This part is the front foot of a sheet folder worked by a pedal. Distances are ahead of the bend line.

Two steel tubes, 30 mm wide, stand on it. Their axes meet on the machine's middle at 279 mm and sweep back to both sides at 28.5°. Behind that corner stands the pedal latch's post, a 45 mm square steel tube centred at 187.5 mm. The latched pedal pulls the post up with 0.6 kN, through a pin at 196 mm.

The foot needs places for two M10 floor anchors, which are tightened from above. The latch's toe plate hangs over it there, 120 mm wide, from 148 to 228 mm, and the pedal's tread begins at 213 mm.

Hard treading presses the foot onto the floor with about 850 N. The floor may be uneven, cold and damp. We build 500 machines a year.

A flat plate joins tubes, latch post and floor. I laser-cut it from 8 mm S235, which gives outline and holes in one step and welds to the tubes and the post.

The thickness suits the latch's pull. The tubes' rear faces meet 262 mm ahead of the bend line, 66 mm from the latch pin, so the plate bends with 600 N × 66 mm = 40 N m. Even if only a strip as wide as the post carried this, the stress would be 39,600 / (45 × 8² / 6) = 83 N/mm².

The front edges follow the tubes at 28.5°. The plate is 350 mm wide and ends 5 mm behind the post, which leaves a ledge for the weld.

The two anchor holes are 12 mm in diameter, 80 mm from the middle and 180 mm ahead of the bend line. That is 20 mm outside the toe plate and behind the tread, so a socket reaches the anchors from above.

CAD program (CadQuery, mm):

```python
"""Base plate. The front foot, under the point where the base tubes' axes meet.

The origin lies below that point, on the plate's underside, 279 mm ahead of the bend line; y points to the rear and z up."""

import math
import cadquery as cq

VEE = 28.5  # sweep of the base tubes
TUBE_W = 30
BASE_APEX_Y = -279
SOLE_T, SOLE_W, SOLE_REAR = 8, 350, -160
ANCHOR_HOLE, SOLE_HOLE_PITCH, SOLE_HOLE_Y = 12, 160, -180  # for M10 floor anchors


def tan(degrees):
    return math.tan(math.radians(degrees))


nose, rear = -TUBE_W / 2, SOLE_REAR - BASE_APEX_Y
flank = nose + SOLE_W / 2 * tan(VEE)
hole_y = SOLE_HOLE_Y - BASE_APEX_Y
plate = (
    cq.Workplane("XY")
    .polyline([(0, nose), (SOLE_W / 2, flank), (SOLE_W / 2, rear), (-SOLE_W / 2, rear), (-SOLE_W / 2, flank)])
    .close()
    .pushPoints([(-SOLE_HOLE_PITCH / 2, hole_y), (SOLE_HOLE_PITCH / 2, hole_y)])
    .circle(ANCHOR_HOLE / 2)
    .extrude(SOLE_T)
)

result = plate
```
